Two batteries stand loose on a steel base in the nose of a pallet wrapper. Keep them from sliding, and give the bridge that clamps them from above something to pull on.

Origin: centre of the base's half circle, on its top; y toward the nose's tip.
- The base is a half circle of 270 mm radius with straight sides back to y = -95. Buffers stand at 272 mm.
- It has 11 mm holes for M10 screws at (±240, -50) and (±90, 230), which also pass through your part.
- The batteries cover 342 x 260 mm, centred at (0, 65), 25 kg each.
- The bridge's feet are 4 mm thick, with 7 mm holes at (±204, 35) and (±204, 125).

Braking at 2.4 m/s² pushes the pair toward the base's straight rear edge with 120 N. More weight here is welcome, as it balances the machine. 150 a year.

A flat frame locates the batteries on all four sides at once, and its thickness gives the bridge's screws their thread. It is laser cut from 12 mm S235, tapped and powder coated. At about 7 kg it adds useful ballast.

The outside repeats the base's outline. The window is 344 x 262 mm, so the pair drops in with 1 mm to spare all round. Its forward corners come within 11 mm of the curved edge. That is the narrowest place, and it carries little, as the frame lies flat on the base and is screwed down.

Four M6 threads run through the full 12 mm under the bridge's feet, which gives 10 mm of grip to screws that are undone at each battery change. The M10 screws pass through 12 mm holes, 1 mm wider than the base's, so the frame can be shifted to line up before they are tightened.

The model, in OpenSCAD:

```openscad
// Seat rim.
//
// Z = 0 is the base's top. The half circle's centre lies at y = -260 here and the nose points to -Y, so a y of the brief is -260 - y here.

$fn = 96;

SIDES = [1, -1];
NOSE_Y = -260;
SEAT_R = 270;
SEAT_BACK = -165;
RIM_T = 12;
SEAT_SCREWS = [for (s = SIDES, p = [[240, -210], [90, -490]]) [s * p[0], p[1]]];
BATTERY = [170, 260, 215];
BATTERY_X = 86;
BATTERY_Y = -325;
BRIDGE_Y = -340;
BRIDGE_SCREWS = [for (s = SIDES, y = [-45, 45]) [s * 204, y]];
eps = 0.01;

module punch(points, d) {
    for (p = points)
        translate(p)
            circle(d = d);
}

module rectangle_rounded(size, r) {
    offset(r = r)
        square([size[0] - 2 * r, size[1] - 2 * r], center = true);
}

// A half round nose with straight sides that run back to y = back.
module nose_plan(half, back, corner) {
    hull() {
        translate([0, NOSE_Y])
            intersection() {
                circle(half, $fn = 360);
                translate([-half - 1, -half - 1])
                    square([2 * half + 2, half + 1]);
            }
        for (s = SIDES)
            translate([s * (half - corner), back - corner])
                circle(corner);
    }
}

module rim() {
    difference() {
        linear_extrude(RIM_T)
            difference() {
                nose_plan(SEAT_R, SEAT_BACK, corner = 10);
                translate([0, BATTERY_Y])
                    rectangle_rounded([2 * BATTERY_X + BATTERY[0] + 2, BATTERY[1] + 2], 5);
                punch(SEAT_SCREWS, 12);
            }
        // Tapped holes
        translate([0, BRIDGE_Y, -eps])
            linear_extrude(RIM_T + 2 * eps)
                punch(BRIDGE_SCREWS, 6);
    }
}

rim();
```
